A corrugated conduit, 48 mm outside, runs through a sliding plastic block and has to move with it. By then the conduit is already threaded through, so the catch must go on from the side. Its grooves are 43 mm across at the root and just over 2 mm wide.

From the conduit's centre, the block's end face has a pocket reaching 33 mm to each side, 14 mm down and up to the block's edge at 36 mm. It is 5 mm deep. Two M4 threads lie in its floor at 25 mm to each side and 27 mm up. The block's face lands on a stop, so nothing may stand out of the pocket.

The conduit pulls with up to 154 N. Make 600 a year.

A flat fork that drops into one groove holds the conduit both ways and needs no clamp. I cut it from 2 mm S235, which fits between two ribs. It is laser-cut, tumbled so that its edges don't cut the plastic, and zinc-plated.

The slot is 43 mm wide with a round end, to match the groove's root. The ribs then overlap the steel by 2.5 mm over the upper half, and by less and less down both legs. At 154 N that is a light load. The legs go 13 mm past the centre, so the conduit is held on both flanks, while the open end lets the fork slide on from above.

Outside it measures 64 × 48 mm, 1 mm inside the pocket at the sides and below. Each leg is 10.5 mm wide.

Two button-head M4 screws hold it. Fork and heads together are 4.2 mm high, so they stay below the block's face.

The part in FreeCAD (millimetres):

```python
"""Conduit fork."""

import FreeCAD as App
import Part
from FreeCAD import Vector

CLEAR = {3: 3.4, 4: 4.5, 5: 5.5, 6: 6.6, 8: 9, 10: 11, 12: 13.5, 16: 17.5}

FORK_OUTLINE = (-32, 32, -13, 35, 6)  # u0, u1, v0, v1, corner radius
FORK_T = 2
FORK_SCREWS = [(-25, 27), (25, 27)]
CONDUIT_ROOT = 43  # the fork sits in a groove of the conduit's corrugation

u0, u1, v0, v1, corner_r = FORK_OUTLINE
fork = Part.makeBox(u1 - u0, v1 - v0, FORK_T, Vector(u0, v0, 0))
fork = fork.makeFillet(corner_r, [e for e in fork.Edges if e.BoundBox.ZLength > FORK_T / 2])

# round-ended slot, open at the bottom
r = CONDUIT_ROOT / 2
right, left = Vector(r, 0, 0), Vector(-r, 0, 0)
arc = Part.Arc(right, Vector(0, r, 0), left).toShape()
sides = Part.makePolygon([left, Vector(-r, -CONDUIT_ROOT, 0), Vector(r, -CONDUIT_ROOT, 0), right])
slot = Part.Face(Part.Wire([arc] + sides.Edges)).extrude(Vector(0, 0, FORK_T))
fork = fork.cut(slot)

for x, y in FORK_SCREWS:
    fork = fork.cut(Part.makeCylinder(CLEAR[4] / 2, FORK_T, Vector(x, y, 0)))

result = fork.removeSplitter()
Part.show(result)
```
